Every small motor in a robot hand drives a GT2 belt, 3 mm pitch and 3 mm wide, through this pulley. With 18 teeth on the joint we need 13 here.

The motor's shaft is 3 mm thick and ends 9.3 mm above the motor's face. From 2 mm up it has a flat, 1.25 mm from its axis. Two belt planes occur, 3.9 and 7.4 mm above the face, and one pulley should serve both. The wall in front of the motor is 1.7 mm thick; at one motor, which uses the upper plane, it is 2 mm. Screw heads beside the shaft begin 6.5 mm from its axis.

Closed belts are slipped on sideways with the motor pushed toward the joint, by 0.4 mm or, at one motor, 0.7, and must then stay in their plane. The joint's pulley has no flanges. At stall the belt pulls 55 N. We need 550 a year.

One pulley for two belt planes means teeth at one end and a hub at the other, so it can be fitted either way up. It is 7.2 mm long with the belt's middle 5.3 mm from the hub's end. Hub down, it starts 2.1 mm above the motor; hub up, its outer flange starts at 2.0. Both clear the wall.

I turn it from 7075-T6 bar and ream the bore to 3.01. The 13 grooves are plunged lengthwise with a flat 1.8 mm end mill, and the turned groove for the belt opens them. That is why they run on through the outer flange. They end on the other one, which a drill's point, 0.5 mm long, would pierce.

Both flanges are 0.3 mm thick and leave 3.2 mm for the belt. At 12.8 mm they stand 0.57 over the teeth, enough to guide the belt, and they pass the screw heads by 0.1. A tight belt doesn't slip over them: with its own teeth, 1.14 deep, it must rise 1.71 round half a turn, which takes 2.7 mm of the motor's way, and there is 0.7 at most. So the belt goes round this pulley first, while its other end is free, and then sideways onto the joint's pulley. An M2 set screw in the 9 mm hub bears on the shaft's flat.

CAD program (build123d, mm):

```python
"""Motor pulley. Two flanges keep the belt in its plane; the grooves run on through the outer one.
z = 0 is the hub's end: hub down it lies 2.1 mm above the motor's face, hub up 9.2 mm."""

import math
from build123d import *

BELT_PITCH = 3
BELT_CORD = 0.381
TOOTH_R = 0.9
TOOTH_DEEP = 1.14
MOTOR_TEETH = 13
MOTOR_SHAFT = 3
HUB_D, HUB_LONG, PINION_LONG, PINION_D, PINION_FLANGE, SET_SCREW, SHAFT_PLAY = 9, 3.4, 7.2, 12.8, 0.3, 2, 0.01
LOW = (Align.CENTER, Align.CENTER, Align.MIN)


def polar(radius, angle):
    return radius * math.cos(math.radians(angle)), radius * math.sin(math.radians(angle))


def circle_of(diameter, count, start=0):
    """Evenly spaced points on a bolt circle."""
    return [polar(diameter / 2, start + 360 * k / count) for k in range(count)]


def turned(points, round_at=()):
    """A half section to revolve about Z, from (diameter, z) corners; round_at lists (corner's index, radius)."""
    with BuildSketch(Plane.XZ) as half:
        Polygon(*[(d / 2, z) for d, z in points], align=None)
        for k, radius in round_at:
            fillet(half.vertices().sort_by_distance((points[k][0] / 2, points[k][1], 0))[0], radius)
    return half.sketch


def rounds(points, d, z0, z1, mode=Mode.SUBTRACT, at=Location()):
    """Round holes or posts along z of the frame at, from z0 to z1, in the part that is being built."""
    with Locations(*[at * Pos(x, y, min(z0, z1)) for x, y in points]):
        Cylinder(d / 2, abs(z1 - z0), align=LOW, mode=mode)


def frame(origin, x, z):
    return Location(Plane(origin, x_dir=x, z_dir=z))


def pulley_d(teeth):
    return teeth * BELT_PITCH / math.pi - 2 * BELT_CORD


def grooves(teeth):
    return circle_of(pulley_d(teeth) - 2 * (TOOTH_DEEP - TOOTH_R), teeth)


rim, low, high = pulley_d(MOTOR_TEETH), HUB_LONG + PINION_FLANGE, PINION_LONG - PINION_FLANGE
with BuildPart() as part:
    revolve(turned([(0, 0), (HUB_D, 0), (HUB_D, HUB_LONG), (PINION_D, HUB_LONG), (PINION_D, low), (rim, low), (rim, high), (PINION_D, high), (PINION_D, PINION_LONG), (0, PINION_LONG)]), Axis.Z)
    rounds(grooves(MOTOR_TEETH), 2 * TOOTH_R, low, PINION_LONG)
    Hole((MOTOR_SHAFT + SHAFT_PLAY) / 2)
    rounds([(0, 0)], SET_SCREW, 0, HUB_D, at=frame((0, 0, HUB_LONG / 2), (0, 0, 1), (1, 0, 0)))

result = part.part
```
